On each arm of a drone, a power socket must be held down against vibration, yet a crew must free it by hand when they change the arm, and no loose piece may get lost. The arm is a flat bar 18 mm wide and 8 mm thick, open at its root when it is off the craft. The socket's waist lies on top, 16.4 mm wide, from 0.4 to 9.2 mm above the arm. From the shoulder at its inner end the waist runs 10 mm to the seam, where the mating plug begins; the seam must stay free. It flies outdoors from −10 to 40 °C. With four arms a craft, 1,600 are needed a year.

A closed band has no hook or latch for vibration to open. It is threaded over the arm's root before assembly, stretched over the socket, and rolled outward onto the plug to free it, so it stays on the arm.

EPDM keeps its stretch outdoors, and the shape suits a simple compression mould.

The band follows the outline it grips: wide round the arm, narrower over the socket. It is moulded 0.4 mm smaller on every side, so it sits stretched by about 5 % (67.6 mm round the parts against 64.5 mm free). That keeps it pressing without tiring the rubber.

The wall is 1 mm, thin enough to roll with a thumb. Its 9.5 mm length fits the 10 mm of waist and leaves the seam clear by 0.5 mm when it lies against the shoulder. The corners are rounded inside and out, so that the stretch does not start a tear there.

CAD program (build123d, mm):

```python
"""Plug clip. A closed rubber band round the arm and the socket's waist; it is rolled outward to free the socket. Its section is in x and y."""

from build123d import *

ARM_T = 8
ARM_W = 18
PLUG_WAIST = (12, 8.8, 16.4)
BAND_L, BAND_WALL, BAND_STRETCH = 9.5, 1, 0.4  # moulded this much a side smaller than what it grips
TAPE_T = 0.4


def flip_x(corners):
    return [(-c[0], *c[1:]) for c in reversed(corners) if c[0]]


def outline(corners):
    """A face through corners (x, y, radius)."""
    twice_area = sum(a[0] * b[1] - a[1] * b[0] for a, b in zip(corners, corners[1:] + corners[:1]))
    corners = corners if twice_area > 0 else corners[::-1]
    with BuildSketch(mode=Mode.PRIVATE) as face:
        with BuildLine():
            FilletPolyline(*[c[:2] for c in corners], radius=[c[2] for c in corners], close=True)
        make_face()
    return face.sketch


arm, waist, top, bottom = ARM_W / 2 - BAND_STRETCH, PLUG_WAIST[2] / 2 - BAND_STRETCH, TAPE_T + PLUG_WAIST[1] - BAND_STRETCH, BAND_STRETCH - ARM_T
loop = lambda out: [(waist + out, top + out, 1.3 + out), (arm + out, 0, 2), (arm + out, bottom - out, 0.3 + out)]
with BuildPart() as band:
    with BuildSketch():
        add(outline(loop(BAND_WALL) + flip_x(loop(BAND_WALL))))
        add(outline(loop(0) + flip_x(loop(0))), mode=Mode.SUBTRACT)
    extrude(amount=BAND_L)

result = band.part
```
